- Anchors the upper end of a bracing strut to the edge of a steel plate on a lift's mast.
- Plate: mild steel, 10 mm thick. Its edge leans 5 degrees with the strut and runs parallel to the strut's flat end, 10 mm away from it. Behind the screw the edge has a relief for the screw's tip, 13 mm long and 4 mm deep.
- Strut end: pressed flat, 4 mm thick and 38 mm wide, with an 11 mm hole. The hole's axis is in line with the plate's rear face.
- Fixing: M10 x 16 screw with a 2 mm washer, driven from outside. There is no room for a nut behind.
- The strut pulls with up to 6.5 kN along its length. From the pad it runs down and to the rear, 15 degrees off the line of the plate's edge.
- Outdoor use. Two per lift, 300 a year.

An M10 thread can't go into the edge of a 10 mm plate, since no wall would be left beside it. A separate pad, welded flat onto that edge, gives the thread its metal.

It is laser-cut from 10 mm S235, which fills the gap to the strut exactly. The screw is 16 mm long; washer and strut take 6, so 10 mm of thread engages, one full diameter.

The pad measures 26 x 30 mm with 6 mm corners. That leaves 8 mm of steel beside the thread and 10 mm above and below it. The longer side lies along the plate's edge, since most of the pull, 6.3 kN, runs that way; 1.6 kN pulls across it, to the rear. The relief takes 13 of the joint's 30 mm and leaves 17 mm to weld, in two runs above and below the screw's tip. Being welded on at the edge's angle, the pad needs no machined slope. It is tapped M10 and powder coated with the plate.

CAD program (FreeCAD, mm):

```python
"""Strut pad."""

import FreeCAD as App
import Part
from FreeCAD import Vector

WINCH_T = 10


def plate(size, r, t):
    box = Part.makeBox(size[0], size[1], t, Vector(-size[0] / 2, -size[1] / 2, -t / 2))
    corners = [e for e in box.Edges if e.BoundBox.ZLength > t / 2]
    return box.makeFillet(r, corners)


def holes(part, d, *points):
    """Through a plate that lies in x and y."""
    for u, v in points:
        part = part.cut(Part.makeCylinder(d / 2, 60, Vector(u, v, -30)))
    return part


def make_strut_pad():
    part = plate((26, 30), 6, WINCH_T)
    return holes(part, 10, (0, 0))


result = make_strut_pad()
Part.show(result)
```
